Purpose: hold a gear pinion on the end of a servo motor's shaft.

Datum is the pinion's end face, on the shaft's axis. The pinion has a Ø22 bore, chamfered to Ø23 at the mouth, and a hub of Ø36. Its keyway, 6 mm wide, runs out through that face and reaches 13.7 mm from the axis. The shaft ends 1 mm inside that face and has an M6 thread in its centre. An M6 cap screw of class 12.9, 16 long with a head 6 mm high, pulls your part against the pinion and so the pinion against the shaft's collar.

On one side the rim of a reducer begins 9 mm from the axis and lies 6 mm beyond the datum. Elsewhere the housing's floor lies 12 mm beyond it, and the wall 30 mm from the axis. Two gears of the reducer also sweep past, 19.7 mm from the axis, and stand from 2 mm inside the datum to 5 mm beyond it. Everything turns at up to 3,450 rpm in grease. The teeth are straight, so they give no steady axial load; a key takes the torque. One per robot, 400 a year.

The part bridges the pinion's open mouth and carries the screw's clamping force out to the hub. A standard M6 washer would be smaller than the Ø23 mouth and would land on the shaft, leaving the pinion loose.

A Ø30 disc bears on a ring from Ø23 to Ø30, about 277 mm² without the keyway, and stays inside the Ø36 hub. It is 4 mm thick, which leaves 2 mm to the reducer's rim. The screw's head, 10 mm wide, passes beside that rim and ends 2 mm from the housing's floor. The centre hole is Ø6.6 for the M6 screw.

C45 is used because the plate bends between screw head and hub. The lever from the middle of the head's seat to the Ø23 edge is 7.3 mm. At the screw's full 17 kN or so, the moment across a diameter is 17,000 × 7.3 / π = 39,500 N mm. On a fully yielded section of 23.4 × 4² / 4 = 93.6 mm³ that is 422 MPa, against about 340 for normalised C45, and the disc would dish. So the screw must be tightened to 7.5 N m only, about 7 kN: that gives 174 MPa, and is ample for a pinion with no steady axial load. A flat disc with one hole needs no turning, so it is laser-cut from 4 mm sheet and blackened.

The part in build123d (millimetres):

```python
"""End washer."""

import math
from build123d import *

CLEAR = {3: 3.4, 4: 4.5, 5: 5.5, 6: 6.6, 8: 9, 10: 11, 14: 15}
DRILL_POINT = 140


def drill_depth(holes):
    return holes.depth + 3 * holes.pitch


def pad(outline, low, high, on=Plane.XY, mode=Mode.ADD, taper=0):
    extrude(on.offset(low) * outline, amount=high - low, dir=on.z_dir, taper=taper, mode=mode)


def drill(*sets):
    """Plain and tapped holes; a blind thread has its pilot hole and drill point below it."""
    for holes in sets:
        r, core = holes.d / 2, (holes.d - holes.pitch) / 2
        section = [(0, 0.5), (r, 0.5), (r, -holes.depth), (0, -holes.depth)]
        if holes.pitch and not holes.through:
            tip = drill_depth(holes) + core / math.tan(math.radians(DRILL_POINT / 2))
            section[3:] = [(core, -holes.depth), (core, -drill_depth(holes)), (0, -tip)]
        tool = Solid.revolve(Face(Wire.make_polygon([(x, 0, z) for x, z in section])), 360, Axis.Z)
        add([holes.seat.location * Pos(x, y) * tool for x, y in holes.points], mode=Mode.SUBTRACT)


def circle(radius, x=0, y=0):
    return Face(Wire.make_circle(radius, Plane((x, y, 0))))


def plate(outline, thickness, *holes):
    with BuildPart() as piece:
        pad(outline, 0, thickness)
        drill(*holes)
    return piece.part


END_WASHER = (30, 4)

result = plate(circle(END_WASHER[0] / 2) - circle(CLEAR[6] / 2), END_WASHER[1])
```
